Design a servo motor's body, which grips the stator, joins two brackets and sheds heat. Measure rearward from its front face; angles run anticlockwise seen from the rear, up being 90°.

- Bracket spigots: 114 mm front, 110 mm rear, each 8 long; faces 150 apart. Each has four M6 bolts on a 132 circle, from 60°; the rear one also a 4 mm dowel at radius 61, 38°.
- Steel stator: 112.18 across, from 42 to 122, entering from the front, 12 N m. A 4 x 12 dowel on top at 54 enters its notch, down to radius 54.
- M8 mounting screws, their heads just behind the front face, on a 145 circle at 45°, need spanner room.
- On top: a 59 square connector plate centred at 116, M4 screws 40 apart, leads rising from 127 to 137; under the plate, an earth lug on an M4 screw at 98; an M8 eyebolt, shank 13, at 54, lifting 12.5 kg.

Stay within 130 square, the plate's seat below 95. Coolant splash. We have no high-pressure casting. 1,500 a year.

The box, lifting boss and cooling ribs all belong to one body, so I cast it in A356 in a gravity die. An extruded tube would need box and boss added and sealed.

The bores step down from 114 to 112 to 110 mm, so one chucking can cut all three in line. The last step leaves a 1 mm shoulder at 122 that stops the stator. The 112 mm seat gives 0.18 mm of interference, and the frame is shrunk on hot.

Both sides and the underside carry five flutes each. The place of a sixth stays solid for the M6 threads. The flutes leave at least 4.6 mm of wall over the stator, the least being next to the middle. The corners are scooped out as far as 86 mm for the spanner.

The dowel is pressed in through the eyebolt's hole, and the eyebolt then shuts it in with 1 mm to spare. That boss is the thickest section, so the die needs chills there against shrinkage.

The part in CadQuery (millimetres):

```python
"""Frame. Its front face is at z = 0, Z points to the rear and Y up.

Sizes that end in _AT count from the motor's mounting face, 13 in front of the frame.
"""

import math
import cadquery as cq

PITCH = {3: 0.5, 4: 0.7, 6: 1.0, 8: 1.25}
TAP_DRILL = {3: 2.5, 4: 3.3, 6: 5.0, 8: 6.8}
DRILL_POINT = 140
LEAD_IN = 0.5
DOWEL_D = 4
DOWEL_L = 12
DOWEL_SUNK = 7.5
DOWEL_DRILL = 3.8
CAST_DRAFT = 3
SPIGOT_L = 8
MOUTH_L, MOUTH_FLARE = 2, 1
FLANGE_T = 13
BOLT_PCD = 132
BOLT_ANGLE = 60
FRAME_AT, FRAME_L, FRAME_W = FLANGE_T, 150, 127
RIB_CENTRES, RIB_TIP, RIB_EDGE_R, CENTRE_BAND = (18.5, 28, 37.5), 2.5, 0.8, 18
FLUTE_DEPTHS, FLUTE_DRAFT, TOP_FLUTE_END = (4, 6.5, 10), 8, 83
SCOOP_R, SCOOP_END, SCOOP_RAMP, CORNER_FLAT, SCOOP_BLEND_R = 14, 86, 2, 68, 2.5
BOX, BOX_Z, BOX_TOP, BOX_CORNER_R, BOX_DRAFT = 59, 116, 82.5, 1.5, 2
BOSS_W, BOSS_FROM, BOSS_TOP, ROOT_FILLET = 18, 45, 81, 1.6
EYE_Z, EYE_SEAT_D, SPOT_DEPTH, EYE_THREAD_L = 54, 16, 1, 15
ROOM_L, ROOM_W, ROOM_R, ROOM_FLOOR = 48, 28, 5, 67.5
WINDOW_W = 22
WINDOW_FROM = 105
WINDOW_TO = 137.5
EARTH_X, EARTH_Z, EARTH_SEAT_D, EARTH_THREAD_L = 0, 98, 10, 6.5
STACK_DOWEL_TIP = 54  # the dowel under the eyebolt that clocks the stack
REAR_DOWEL_R, REAR_DOWEL_ANGLE = 61, 38  # clocks the rear bracket
FRONT_REGISTER_D, STATOR_D, REAR_REGISTER_D = 114, 112, 110
BOLT_THREAD_L, M4_THREAD_L = 16, 10
PLATE_SCREWS = 40
STACK_AT = 55
LAMINATION_T = 0.5
LAMINATIONS = 160
STACK_L = LAMINATION_T * LAMINATIONS
HEAD_IN = 46
LUG_L = 10


def tan(angle):
    return math.tan(math.radians(angle))


def polar(radius, angle):
    return radius * math.cos(math.radians(angle)), radius * math.sin(math.radians(angle))


def level(y, z=0, x=0):
    """A level plane at height y in a piece on the shaft's line; its own y points to the front."""
    return cq.Workplane(cq.Plane(origin=(x, y, z), xDir=(1, 0, 0), normal=(0, 1, 0)))


def half_section(points):
    """A section to revolve about Z, from corners (radius, z)."""
    return cq.Workplane("XZ").polyline(points).close()


def rounded_rect(width, length, radius):
    return cq.Sketch().rect(width, length).vertices().fillet(radius)


def drill_depth(d, thread_l):
    return thread_l + 2 * PITCH[d]


def tapped_hole(d, thread_l):
    """A blind tapped hole that runs down from z = 0."""
    r, depth = TAP_DRILL[d] / 2, drill_depth(d, thread_l)
    return half_section([(0, 0), (d / 2, 0), (d / 2, -thread_l), (r, -thread_l), (r, -depth), (0, -depth - r / tan(DRILL_POINT / 2))]).revolve()


def dowel_hole(sunk=DOWEL_SUNK):
    """A blind reamed hole that runs down from z = 0."""
    r, reamed, depth = DOWEL_DRILL / 2, sunk + LEAD_IN, sunk + 2
    return half_section([(0, 0), (DOWEL_D / 2, 0), (DOWEL_D / 2, -reamed), (r, -reamed), (r, -depth), (0, -depth - r / tan(DRILL_POINT / 2))]).revolve()


def flute(low, high, depth):
    """The section of one flute between two ribs on the +X side, round at its floor and at the ribs' tips."""
    face, middle, half = FRAME_W / 2, (low + high) / 2, (high - low) / 2
    floor = half - depth * tan(FLUTE_DRAFT)
    points = [(face - depth, middle - floor), (face, low), (face, low - RIB_EDGE_R), (face + 1, low - RIB_EDGE_R),
              (face + 1, high + RIB_EDGE_R), (face, high + RIB_EDGE_R), (face, high), (face - depth, middle + floor)]
    tips = cq.selectors.BoxSelector((face - 0.1, low - 0.1, -1), (face + 0.1, high + 0.1, 1))
    return (
        cq.Sketch()
        .face(cq.Wire.makePolygon([cq.Vector(x, y, 0) for x, y in points], close=True))
        .vertices("<X").fillet(min(floor, depth - 1))
        .reset()
        .vertices(tips).fillet(RIB_EDGE_R)
        .reset()
    )


def frame_body():
    """The frame as the die forms it, with its bore still full."""
    face, rib = FRAME_W / 2, RIB_CENTRES[-1] + RIB_TIP / 2
    root = (rib + face * tan(CAST_DRAFT)) / (1 + tan(CAST_DRAFT))
    edges = [(CENTRE_BAND / 2 if k == 0 else RIB_CENTRES[k - 1] + RIB_TIP / 2, centre - RIB_TIP / 2) for k, centre in enumerate(RIB_CENTRES)]

    # square with its corners scooped out for a spanner behind the mounting holes
    corners = [(face, rib), (root, root), (rib, face), (-rib, face), (-root, root), (-face, rib),
               (-face, -rib), (-root, -root), (-rib, -face), (rib, -face), (root, -root), (face, -rib)]
    outline = (
        cq.Sketch()
        .face(cq.Wire.makePolygon([cq.Vector(x, y, 0) for x, y in corners], close=True))
        .vertices(cq.selectors.BoxSelector((-root - 0.1, -root - 0.1, -1), (root + 0.1, root + 0.1, 1))).fillet(SCOOP_R)
        .reset()
        .vertices(">X or <X or >Y or <Y").fillet(RIB_EDGE_R)
        .reset()
    )
    body = cq.Workplane("XY").placeSketch(outline).extrude(FRAME_L)

    # the scoops end under the connector box
    scoop_end = (
        cq.Workplane("XZ")
        .polyline([(STATOR_D / 2, SCOOP_END - SCOOP_RAMP), (CORNER_FLAT, SCOOP_END), (CORNER_FLAT, FRAME_L), (STATOR_D / 2, FRAME_L)])
        .close()
        .extrude(SCOOP_R - 1, both=True)
    )
    for angle in range(45, 360, 90):
        body = body.union(scoop_end.rotate((0, 0, 0), (0, 0, 1), angle))
    body = body.edges().filter(
        lambda e: (e.geomType() == "LINE" and abs(e.Length() - FRAME_L + SCOOP_END) < 0.01)
        or (e.geomType() == "ELLIPSE" and e.Length() > SCOOP_R)
    ).fillet(SCOOP_BLEND_R)

    # connector box and eyebolt boss
    box = (
        cq.Workplane("XZ", origin=(0, BOX_TOP, BOX_Z))
        .placeSketch(rounded_rect(BOX, BOX, BOX_CORNER_R))
        .extrude(BOX_TOP - face, taper=-BOX_DRAFT)
    )
    boss_l = BOX_Z - BOX / 2 + BOX_CORNER_R * 2 - BOSS_FROM
    boss = (
        cq.Workplane("XZ", origin=(0, BOSS_TOP, BOSS_FROM + boss_l / 2))
        .placeSketch(rounded_rect(BOSS_W, boss_l, BOX_CORNER_R))
        .extrude(BOSS_TOP - face, taper=-BOX_DRAFT)
    )
    body = body.union(box).union(boss)
    deck = body.faces("|Y").filter(lambda f: abs(f.Center().y - face) < 0.1).val()
    joint = body.edges().filter(
        lambda e: abs(abs(e.Center().x) - BOSS_W / 2) < 1
        and abs(e.Center().z - BOX_Z + BOX / 2) < 1
        and e.BoundingBox().ylen > 10
    ).vals()
    body = body.newObject(deck.innerWires()[0].Edges() + joint).fillet(ROOT_FILLET)

    # five flutes a side; the place of the sixth is solid and takes the frame bolts. The underside is like the sides
    sections = [flute(low, high, depth) for (low, high), depth in zip(edges, FLUTE_DEPTHS)]
    sections += [flute(-high, -low, depth) for (low, high), depth in zip(edges[:2], FLUTE_DEPTHS)]
    flutes = cq.Workplane("XY").placeSketch(*sections).extrude(FRAME_L)
    for angle in (180, 270, 0):
        body = body.cut(flutes.rotate((0, 0, 0), (0, 0, 1), angle))

    # the top keeps one flute, which runs out before the box
    run_out = face * tan(FLUTE_DRAFT)
    before_box = (
        cq.Workplane("YZ")
        .polyline([(0, 0), (2 * face, 0), (2 * face, TOP_FLUTE_END + run_out), (0, TOP_FLUTE_END - run_out)])
        .close()
        .extrude(face, both=True)
    )
    top_flute = (
        cq.Workplane("XY")
        .placeSketch(flute(*edges[-1], FLUTE_DEPTHS[-1]))
        .extrude(FRAME_L)
        .rotate((0, 0, 0), (0, 0, 1), 90)
        .intersect(before_box)
    )
    body = body.cut(top_flute)

    # room for the leads, with its window to the end turns
    for width, length in ((ROOM_L, ROOM_W), (ROOM_W, ROOM_L)):
        body = body.cut(
            cq.Workplane("XZ", origin=(0, BOX_TOP, BOX_Z))
            .placeSketch(rounded_rect(width, length, ROOM_R))
            .extrude(BOX_TOP - ROOM_FLOOR, taper=CAST_DRAFT)
        )
    body = body.faces("|Y").filter(lambda f: abs(f.Center().y - ROOM_FLOOR) < 0.1).edges().fillet(ROOT_FILLET)
    window = (
        cq.Workplane("XZ", origin=(0, ROOM_FLOOR, (WINDOW_FROM + WINDOW_TO) / 2))
        .placeSketch(rounded_rect(WINDOW_W, WINDOW_TO - WINDOW_FROM, ROOM_R))
        .extrude(ROOM_FLOOR - HEAD_IN, taper=CAST_DRAFT)
    )
    return body.cut(window)


def frame_bore():
    """Corners of the bore from the front: register, stator seat with its shoulder, rear register."""
    front, seat, rear, shoulder = FRONT_REGISTER_D / 2, STATOR_D / 2, REAR_REGISTER_D / 2, STACK_AT + STACK_L - FRAME_AT
    return [(front + MOUTH_FLARE, 0), (front, MOUTH_L), (front, SPIGOT_L + 1), (seat, SPIGOT_L + 4), (seat, shoulder), (rear, shoulder),
            (rear, FRAME_L - MOUTH_L), (rear + MOUTH_FLARE, FRAME_L)]


frame = frame_body().cut(half_section([(0, 0), *frame_bore(), (0, FRAME_L)]).revolve())

bolt_hole = tapped_hole(6, BOLT_THREAD_L).val()
rear_face = cq.Workplane("XY", origin=(0, 0, FRAME_L))
front_face = cq.Workplane(cq.Plane(origin=(0, 0, 0), xDir=(1, 0, 0), normal=(0, 0, -1)))
frame = frame.cut(rear_face.polarArray(BOLT_PCD / 2, BOLT_ANGLE, 360, 4).eachpoint(lambda loc: bolt_hole.moved(loc), True))
frame = frame.cut(front_face.polarArray(BOLT_PCD / 2, -BOLT_ANGLE, 360, 4).eachpoint(lambda loc: bolt_hole.moved(loc), True))

plate_hole = tapped_hole(4, M4_THREAD_L).val()
frame = frame.cut(level(BOX_TOP, BOX_Z).rarray(PLATE_SCREWS, PLATE_SCREWS, 2, 2).eachpoint(lambda loc: plate_hole.moved(loc), True))

eye_hole = tapped_hole(8, EYE_THREAD_L).val()
eye_seat = level(BOSS_TOP - SPOT_DEPTH, EYE_Z)
frame = frame.cut(eye_seat.circle(EYE_SEAT_D / 2).extrude(SPOT_DEPTH))
frame = frame.cut(eye_seat.pushPoints([(0, 0)]).eachpoint(lambda loc: eye_hole.moved(loc), True))

earth_hole = tapped_hole(4, EARTH_THREAD_L).val()
frame = frame.cut(
    level(ROOM_FLOOR - SPOT_DEPTH, EARTH_Z + LUG_L / 2, EARTH_X)
    .slot2D(LUG_L + EARTH_SEAT_D, EARTH_SEAT_D, 90)
    .extrude(3 * SPOT_DEPTH)
)
frame = frame.cut(
    level(ROOM_FLOOR - SPOT_DEPTH, EARTH_Z, EARTH_X).pushPoints([(0, 0)]).eachpoint(lambda loc: earth_hole.moved(loc), True)
)

frame = frame.cut(level(STACK_DOWEL_TIP, EYE_Z).circle(DOWEL_D / 2).extrude(DOWEL_L))
frame = frame.cut(dowel_hole().translate((*polar(REAR_DOWEL_R, REAR_DOWEL_ANGLE), FRAME_L)))

result = frame
```
